Each wall with a window is pulled tight by a bar hanging in the top of its cloth, just inside the frame. This note covers that bar; we need 4,500 a year, three per shelter.

Measured from the wall's centre line:
- The cloth's sleeves run from 522 to 660 mm on each side, with a 29 mm gap at 600 mm. They suit a bar 19 mm across.
- In each gap a steel hook lies over the bar, held by an upright M6 bolt, and pulls down with 150 N.
- A window panel is tied on at 300 mm each side. In a gale each tie pulls sideways with 80 N.
- The neighbouring walls' bars leave 694 mm clear on each side.

The bar is slid into the sleeves by hand on site and stays out in the weather.

A round bar slides through a cloth sleeve without catching, so this is round tube, 19 × 1 mm in S355.

Sideways wind governs. Each 80 N tie sits 300 mm inside its hook, which gives 24 N·m between the ties. On 242 mm³ that is 99 MPa. The hooks' 150 N is passed to cloth close by on both sides, so it bends the tube little.

The length of 1,330 mm carries the tube 5 mm past the outer edge of each sleeve, so the whole width of cloth is pulled. It still leaves 29 mm to the neighbouring walls' poles.

Two 6.6 mm holes run straight through, 600 mm either side of the middle, for the hooks' M6 bolts. The bolts also keep the tube from creeping endways.

It is sawn, drilled in a jig, deburred at the ends and holes so that it cuts neither cloth nor hands, and powder coated.

CAD program (OpenSCAD, mm):

```openscad
// Wall tension pole. x runs along it from one end, so the wall's centre line is at x = 665; z is up.

$fn = 96;

ROUND = 19;
TENSION_TUBE = [ROUND, 1];
BOLT_HOLE = 6.6;
WALL_POLE = 1330;
FRAME_HALF = 600;

size = TENSION_TUBE[0];
wall = TENSION_TUBE[1];
eps = 0.01;

module bolt_holes() {
    for (x = [WALL_POLE / 2 - FRAME_HALF, WALL_POLE / 2 + FRAME_HALF])
        translate([x, 0, 0])
            cylinder(h = 2 * size, d = BOLT_HOLE, center = true);
}

difference() {
    rotate([0, 90, 0])
        difference() {
            cylinder(h = WALL_POLE, d = size);
            translate([0, 0, -eps])
                cylinder(h = WALL_POLE + 2 * eps, r = size / 2 - wall);
        }
    bolt_holes();
}
```
